Each of a router's three axes has a NEMA 23 stepper that must stand off from the plate holding its screw's bearing. Heights are from that plate.

The screw's end reaches 8.5 mm. The motor's shaft sticks out 20.6 mm from its face, and the two must not touch. A coupling 20 mm across joins them and ends at 26 mm. Its M4 set screws are at 5 and 22 mm, both on one side; on one axis they sit 2 mm lower. The lower one is fitted before the motor, the upper one after it, and both must stay within reach of a key.

The motor has a 38.1 mm pilot, 1.6 mm high, and four M5 screws on a 47.14 mm square, which thread into the plate. It weighs 0.5 kg and twists with 0.55 N m at most. Quantity 9,000 a year.

Screw end and motor shaft add up to 8.5 + 20.6 = 29.1 mm, so a height of 30 mm keeps them 0.9 mm apart. The outline is 57 mm square, to match the motor.

At 9,000 a year an extruded 6063 tube with solid corners makes sense. The corners hold four 5.5 mm holes for the motor's long screws. Between them the inside opens to 50 mm, which leaves 3.5 mm walls and ample room round the coupling. The load is far too small to need more.

A 38.15 mm bore, 2.5 mm deep, centres the motor's pilot. The die leaves this bore under size, so the mill only finishes it.

One wall has two windows for the set screws. The lower is 6 mm, enough for a key. The upper is 10 mm, because the screw itself must pass through it. Both also suit the axis that sits 2 mm lower. The outside is powder coated black.

The model, in CadQuery:

```python
"""Motor spacer."""

import cadquery as cq

SPACER_W, SPACER_H = 57, 30
SPACER_WINDOWS = ((6, 4.5), (10, 21))  # size and height, for the coupling's set screws
MOTOR_PILOT = 38.1
MOTOR_HOLES = 47.14
CLEAR = {3: 3.4, 4: 4.5, 5: 5.5, 6: 6.6, 8: 9}
LEAD_IN = 0.4

BORING_STOCK = 2.5  # bores leave the extrusion die this much under size

# motor pilot
piece = (
    cq.Workplane("XY")
    .box(SPACER_W, SPACER_W, SPACER_H, centered=(True, True, False))
    .edges("|Z")
    .fillet(2)
    .faces(">Z")
    .workplane(origin=(0, 0, SPACER_H))
    .cboreHole(MOTOR_PILOT - BORING_STOCK, MOTOR_PILOT + 0.05, 2.5)  # NEMA 23
    .faces(">Z")
    .edges("%CIRCLE")
    .edges(cq.selectors.RadiusNthSelector(-1))
    .chamfer(LEAD_IN)
)

slot = cq.Workplane("XY").rect(SPACER_W - 7, 20).extrude(SPACER_H).edges("|Z").fillet(2)
for turn in (0, 90):
    piece = piece.cut(slot.rotate((0, 0, 0), (0, 0, 1), turn))

# motor screws
piece = piece.cut(
    cq.Workplane("XY")
    .rarray(MOTOR_HOLES, MOTOR_HOLES, 2, 2)
    .circle(CLEAR[5] / 2)
    .extrude(SPACER_H)
)

# key window
for d, z in SPACER_WINDOWS:
    piece = piece.cut(cq.Workplane("XZ", origin=(0, SPACER_W / 2, z)).circle(d / 2).extrude(3.5))

result = piece
```
